When a finished transformer core is lifted, its upper clamps must carry the lower ones. Design the link that does this on each limb face.

Measure from the link's middle. Each clamp has a round boss, 18 mm across and 3 mm high, on the back of its web; the boss centres are at z = ±242.5 mm. The web runs 25 mm past each boss centre, and the link must not stand beyond it. Between web and limb there is 5 mm, of which at least 1 mm must be insulation. Boards beside the link come within 22 mm of its centre line.

The worst pull is 3.2 kN, at twice the hanging weight, and the link should take it up without slack. It also earths the lower clamps to the upper ones. It works in hot oil. We need 3,000 a year.

With 1 mm of the gap kept for insulation, 4 mm is left for the plate, and mild steel is strong enough at that thickness. It is laser cut flat, 32 mm wide, which leaves 6 mm to the nearest board. The 18.5 mm holes leave 13.5 x 4 = 54 mm² of steel, so 3.2 kN gives 59 MPa. The boss bears on 18 x 3 mm, also 59 MPa.

The holes have 0.5 mm of play so that the plate drops on easily. Their centres are 484.5 mm apart, not 485, so both bosses already touch the outer sides of their holes and the lift starts without slack.

At 531 mm long, the plate has 14 mm of steel beyond each hole and stops 2 mm short of the webs' edges. The corners are rounded to 4 mm. The plate is painted, so its two ends and the bosses must be masked to conduct.

The model, in CadQuery:

```python
"""Tie plate, lying flat: its length, the brief's z, runs along y here, and its limb side is on z = 0."""

import cadquery as cq

PACKETS = [(115, 110), (105, 155), (95, 175), (85, 190), (75, 200), (60, 215)]  # sheet width, depth over the packets
CORE_W = PACKETS[0][0]
WINDOW_H = 365
STRIP_W = 32
BOARD_H = 46
PLATE_T = 4
BOSS_D = 18
BOSS_PLAY = 0.5
CLAMP_LIFT = 5  # the upper clamps stand above their yoke's middle
FOOT_H = 16
PAD_T = 2
RISE = WINDOW_H + CORE_W  # between the yokes' middles
LOW_Z = FOOT_H + PAD_T + CORE_W / 2
TOP_Z = LOW_Z + RISE
HIGH_Z = TOP_Z + CLAMP_LIFT
PLATE_L = HIGH_Z - LOW_Z + BOARD_H

result = (
    cq.Workplane("XY")
    .box(STRIP_W, PLATE_L, PLATE_T, centered=(True, True, False))
    .edges("|Z")
    .fillet(PLATE_T)
    .faces(">Z")
    .workplane(origin=(0, 0, PLATE_T))
    .rarray(1, HIGH_Z - LOW_Z - BOSS_PLAY, 1, 2)  # the bosses bear on the holes' outer sides
    .hole(BOSS_D + BOSS_PLAY)
)
```
